We need the housing for a stair climber's motor controller. It sits on the rear face of an aluminium plate that cools the board; a separate flat cover closes it.

Datum: the plate's rear face, at the board's centre; x to the right as seen from the front, z up, depth rearward.
- Board: 150 × 68 × 1.6 mm, its near face at depth 5, held by M4 screws at x ±35, z ±22. They clamp plate, housing and board to 40 mm pillars.
- Cover: rests on the pillars at depth 46.6, and must not be held off them.
- Heat pad: 56 × 30, between plate and board, centred.
- Leads, fitted with plugs and grommets: 8 mm through the top at x −12; two of 4 mm on the left at z 26 and 12; on the right 8 mm at z 8 and 4 mm at z −20.

A strut passes behind: stay within depth 55. Flame-retardant; 600 a year.

Four board seats, a heat window and five lead openings would take many operations in sheet metal. One moulding in PC-ABS V0 has them all, and the grade is flame-retardant.

The box is 160 × 78 mm at the plate, with 2.5 mm walls, which leaves 2.5 mm round the board. The walls open outward by 1 degree so that it leaves the mould. Four bosses, 8.5 mm across, hold the board at depth 5. A 59 × 33 mm window in the floor lets the pad touch the plate.

The rim ends at depth 46.1, so the cover seats on the pillars with 0.5 mm to spare. The lead openings are notches, open at the rim: 11 mm wide for the 8 mm leads and 7 mm for the 4 mm ones. Each lead is connected first and then laid in its notch with its grommet, so no plug has to pass through a hole.

The model, in CadQuery:

```python
"""Controller box, from the brief's datum, but drawn with Z to the rear (the depth) and Y down: y here is the brief's -z."""

from math import radians, tan
import cadquery as cq

X, Y, Z = cq.Vector(1, 0, 0), cq.Vector(0, 1, 0), cq.Vector(0, 0, 1)
CLEAR = {3: 3.4, 4: 4.5, 5: 5.5, 6: 6.6, 8: 9, 10: 11}
SHELL = 2.5  # mouldings
DRAFT = 1
BOARD_T = 1.6
DOCK_X = -12
CONTROL_GAP = 5
CONTROL_SCREWS = [(x, z) for x in (-35, 35) for z in (-22, 22)]
PILLAR_L = 40
THERMAL_PAD = (56, 30)
CONTROL_COVER_Z, CONTROL_RIM_GAP = CONTROL_GAP + BOARD_T + PILLAR_L, 0.5  # the cover seats on the pillars alone
CONTROL_W, CONTROL_H, CONTROL_D = 160, 78, CONTROL_COVER_Z - CONTROL_RIM_GAP


def flat_section(w, h, r):
    return cq.Sketch().rect(w, h).vertices().fillet(r)


def bosses(points, d, start, end):
    """Drafted bosses or core pins, d across at their free ends, which lie at z = end."""
    root = d / 2 + (end - start) * tan(radians(0.75 * DRAFT))
    cone = cq.Solid.makeCone(root, d / 2, end - start)
    return cq.Workplane("XY", origin=(0, 0, start)).pushPoints(points).eachpoint(cone, useLocalCoordinates=True)


CONTROL_LEAN = tan(radians(DRAFT))


def lead_way(x, y, way, d):
    """Where a cable of diameter d passes the box's wall, just under the cover: z points in, y to the cover."""
    z = CONTROL_COVER_Z - d / 2 - 1.5
    origin = cq.Vector(x, y, z) - way * (z * CONTROL_LEAN)
    return cq.Plane(origin, Z.cross(way), way + Z * CONTROL_LEAN), d


CONTROL_LEADS = {
    "battery": lead_way(DOCK_X, -CONTROL_H / 2, Y, 8),
    "key": lead_way(-CONTROL_W / 2, -26, X, 4),
    "pod": lead_way(-CONTROL_W / 2, -12, X, 4),
    "motor": lead_way(CONTROL_W / 2, -8, X * -1, 8),
    "brake": lead_way(CONTROL_W / 2, 20, X * -1, 4),
}


def notch_outline(w, top):
    half_top = w + (w + top) * CONTROL_LEAN
    points = [(-half_top, top), (-w, -w), (w, -w), (half_top, top), (-half_top, top)]
    return cq.Sketch().polygon(points).vertices("<Y").fillet(w - 0.2)


result = (
    cq.Workplane("XY")
    .placeSketch(flat_section(CONTROL_W, CONTROL_H, 5))
    .extrude(CONTROL_D, taper=-DRAFT)
)
cavity = (
    cq.Workplane("XY", origin=(0, 0, SHELL))
    .placeSketch(flat_section(CONTROL_W - 2 * SHELL, CONTROL_H - 2 * SHELL, 5 - SHELL))
    .extrude(CONTROL_D - SHELL, taper=-DRAFT)
)
result = result.cut(cavity).union(bosses(CONTROL_SCREWS, 8.5, SHELL - 0.5, CONTROL_GAP))

# The screw holes and the thermal pad's window, as the cavity forms them.
window = (
    cq.Workplane("XY")
    .placeSketch(flat_section(THERMAL_PAD[0] + 3, THERMAL_PAD[1] + 3, 2))
    .extrude(SHELL)
)
result = result.cut(window).cut(bosses(CONTROL_SCREWS, CLEAR[4], 0, CONTROL_GAP))

# Open to the rim, so that each lead is laid in with its plug on.
for place, d in CONTROL_LEADS.values():
    notch = (
        cq.Workplane(place)
        .workplane(offset=-1)
        .placeSketch(notch_outline(d / 2 + 1.5, d / 2 + 2))
        .extrude(SHELL + 2)
    )
    result = result.cut(notch)
```
